At the waist of a boxing robot, one rocking part throws either fist and kicks the foot on that side. Datum in mm: its axis x = y = 0, floor z = 0, front −y, robot's left +x.

- Bearing: fixed ABS post, 9.6 diameter at its foot and tapering to 9.46 at z 50.1, shoulder at z 43.75. The torso starts at z 50.3 and stays within radius 11.4 at the sides and back up to z 53; in front, from y −9.2 forward, its belly plate hangs down to z 47.5.
- Hip around the rotor: four screw heads, 2.7 across and up to z 44.7, at (±7.4, −6) and (±11.2, 8.9); a rim, inside faces at x ±13.3 and y 15, up to z 47.9.
- Drive from below: 9-tooth pinion, module 0.4, shift +0.5, centred 9.08 out at 103° from +x, top z 46.6 (pin 46.8). Ratio 6:1, swing ±30°, peak 14 mN·m.
- Foot levers: x ±10.2 to ±11.4, up to z 48.2, rear faces at y 3.8; pushed forward.
- Arm followers, 1 mm radius: left from (12.4, 7.9, 52.2) to (12.5, 0.6, 52.1); right from (−19.3, 9.5, 51.9) to (−19.4, −1.0, 51.9).
- Backpack: front y 20.2.
- 200,000 a year.

All the work happens beside and behind the axis, so the plan is lopsided. In front there is only a bearing wall of 1.7 mm; behind, the body steps out from radius 9.9 to 12.6, and the two steps are the walls that push the foot levers. Acetal slides on the ABS post with 0.15 mm of play at the foot, which the post's taper widens to 0.29 mm at the top.

A 6:1 ratio from nine teeth makes a 54-tooth internal gear. The swing is only 60° in all, so I mould a 90° sector of it under a 1.1 mm roof.

Two flat radial lugs meet the followers about 1° after the start. The right one has to reach radius 22.5 and turns up at its end. Peak torque puts 14 / 21.5 = 0.65 N there, about 11 MPa where the lug leaves the body, before counting the gusset behind it. Swung fully back, its rear corner would come within 0.02 mm of the backpack; a 0.6 mm bevel leaves about 0.5 mm.

CAD program (CadQuery, mm):

```python
"""Rotor, drawn about its axis with z = 0 at LUG_Z, 49 mm above the floor."""

import math
import cadquery as cq

DRAFT = math.tan(math.radians(1))
LEAD_IN = 0.3  # chamfer at the mouth of a bore
MODULE = 0.4
PINION_TEETH = 9
RING_TEETH = 54
SHIFT = 0.5
PINION_R = 2.32
RING_R = 10.6
RING_ROOT = 11.54
BACKLASH = 0.12
ROTOR_PLAY = 0.15
RING_BIAS = 0.08
SECOND_BEARING = 103
SOCKET_D = 9.6
ROTOR_Z = 43.8
ROTOR_TOP = 50.1
LUG_Z = 49.0
ROTOR_FRONT_R, ROTOR_MID_R, ROTOR_BACK_R, ROTOR_MID_ANGLE, ROTOR_WALL_ANGLE = 6.6, 9.9, 12.6, 4, 23
ROTOR_EDGE = 0.9
SECTOR = (59, 149)  # the internal gear, from +x
LUG_T, LUG_BEVEL, LUG_ANGLE = 1.4, 0.6, {1: 37.5, -1: 30}
LUG_GUSSET = [(11, 1), (17, 1), (17, LUG_T), (11, 3.2)]  # (radius, depth) behind the long right lug
LUGS = {1: [(10, LUG_Z), (16.5, LUG_Z), (17.5, 50), (17.5, 52), (15.5, 53), (11.6, 53), (11.6, ROTOR_TOP), (10, ROTOR_TOP)],  # (radius, z)
        -1: [(10, LUG_Z), (18, 49.2), (22.5, 50.4), (22.5, 52.4), (21, 53.9), (18.2, 53.9), (18.2, 50.5), (12.4, 50.7), (10, ROTOR_TOP)]}


def inset(outline, by):
    """The polygon with every edge moved inward."""
    edges = list(zip(outline, outline[1:] + outline[:1]))
    turn = math.copysign(1, sum(a[0] * b[1] - b[0] * a[1] for a, b in edges))
    lines = []
    for a, b in edges:
        nx, ny = turn * (a[1] - b[1]) / math.dist(a, b), turn * (b[0] - a[0]) / math.dist(a, b)
        lines.append((nx, ny, nx * a[0] + ny * a[1] + by))
    return [((c * e - b * f) / (a * e - b * d), (a * f - c * d) / (a * e - b * d)) for (a, b, c), (d, e, f) in zip(lines[-1:] + lines, lines)]


def polar(r, angle):
    return (r * math.cos(math.radians(angle)), r * math.sin(math.radians(angle)))


def gear_outline(teeth, shift, tip, root, thinner, bearing):
    """Involute teeth of 20 degrees, one of them on the bearing; thinner is the backlash taken off each tooth."""
    pitch = MODULE * teeth / 2
    base = pitch * math.cos(math.radians(20))

    def involute(r):
        angle = math.acos(min(base / r, 1))
        return math.tan(angle) - angle

    def half(r):
        return math.degrees((MODULE * (math.pi / 2 + 2 * shift * math.tan(math.radians(20))) - thinner) / (2 * pitch) + involute(pitch) - involute(r))

    radii = (root, (root + tip) / 2, tip)
    outline = cq.Workplane("XY")
    for k in range(teeth):
        mid = bearing + 360 * k / teeth
        rise = [polar(r, mid - half(r)) for r in radii]
        fall = [polar(r, mid + half(r)) for r in reversed(radii)]
        outline = outline.lineTo(*rise[0]) if k else outline.moveTo(*rise[0])
        outline = outline.threePointArc(rise[1], rise[2]).lineTo(*fall[0]).threePointArc(fall[1], fall[2])
    return outline.close()


SECOND_R = MODULE * (RING_TEETH - PINION_TEETH) / 2 + RING_BIAS


def fan(r, start, end):
    """A slice of a disc between two bearings."""
    return (
        cq.Workplane("XY")
        .moveTo(0, 0)
        .lineTo(*polar(r, start))
        .threePointArc(polar(r, (start + end) / 2), polar(r, end))
        .close()
    )


def lug(side, outline):
    """A flat, radial paddle; its outer end is bevelled behind."""
    end = max(r for r, z in outline)
    bevel = (
        cq.Workplane("XY")
        .polyline([(side * end, 0), (side * end, LUG_T), (side * (end - LUG_BEVEL), LUG_T)])
        .close()
        .extrude(10)
    )
    return (
        cq.Workplane("XZ")
        .polyline([(side * r, z - LUG_Z) for r, z in outline])
        .close()
        .extrude(-LUG_T)
        .cut(bevel)
        .rotate((0, 0, 0), (0, 0, 1), side * LUG_ANGLE[side])
    )


def plan(workplane, by=0.0):
    """The outline of the rotor, with every edge moved inward."""
    front, middle, back = ROTOR_FRONT_R - by, ROTOR_MID_R - by, ROTOR_BACK_R - by

    def corner(r, angle):
        return polar(r, angle + math.degrees(math.asin(by / r)))

    def across(point):
        return (-point[0], point[1])

    a, b = corner(front, ROTOR_MID_ANGLE), corner(middle, ROTOR_MID_ANGLE)
    c, d = corner(middle, ROTOR_WALL_ANGLE), corner(back, ROTOR_WALL_ANGLE)
    shoulder = polar(middle, (ROTOR_MID_ANGLE + ROTOR_WALL_ANGLE) / 2)
    return (
        workplane.moveTo(*a)
        .lineTo(*b)
        .threePointArc(shoulder, c)
        .lineTo(*d)
        .threePointArc((0, back), across(d))
        .lineTo(*across(c))
        .threePointArc(across(shoulder), across(b))
        .lineTo(*across(a))
        .threePointArc((0, -front), a)
        .close()
    )


depth, top = LUG_Z - ROTOR_Z, ROTOR_TOP - LUG_Z

skirt = plan(cq.Workplane("XY", origin=(0, 0, -depth)), depth * math.tan(math.radians(0.6)))
skirt = plan(skirt.workplane(offset=depth)).loft()

pocket = (  # internal gear sector
    gear_outline(RING_TEETH, SHIFT, RING_ROOT, RING_R, -BACKLASH, SECOND_BEARING)
    .extrude(-depth)
    .intersect(fan(ROTOR_BACK_R, *SECTOR).extrude(-depth))
    .union(fan(ROTOR_MID_R - 1.1, ROTOR_MID_ANGLE + 12, 168 - ROTOR_MID_ANGLE).extrude(-depth))
    .union(fan(ROTOR_BACK_R - 1.4, ROTOR_WALL_ANGLE + 8, SECTOR[0]).extrude(-depth))
    .cut(cq.Workplane("XY").circle(SECOND_R - PINION_R - 0.15).extrude(-depth))
)

# a round hole with a lead-in at its mouth
socket_r = (SOCKET_D + ROTOR_PLAY) / 2
socket = (
    cq.Workplane("XZ")
    .polyline([(0, -depth), (socket_r + LEAD_IN, -depth), (socket_r, LEAD_IN - depth), (socket_r, top), (0, top)])
    .close()
    .revolve(360, (0, 0), (0, 1))
)

gusset_plan = [(-r, y) for r, y in LUG_GUSSET]
gusset = (
    cq.Workplane("XY")
    .polyline(gusset_plan)
    .close()
    .workplane(offset=top)
    .polyline(inset(gusset_plan, DRAFT))
    .close()
    .loft(ruled=True)
    .rotate((0, 0, 0), (0, 0, 1), -LUG_ANGLE[-1])
)

rotor = (
    plan(cq.Workplane("XY"))
    .extrude(top)
    .edges(">Z")
    .edges("<Y")
    .fillet(ROTOR_EDGE)
    .union(skirt)
    .cut(pocket)
    .cut(socket)
)
for side, outline in LUGS.items():
    rotor = rotor.union(lug(side, outline))

result = rotor.union(gusset)
```
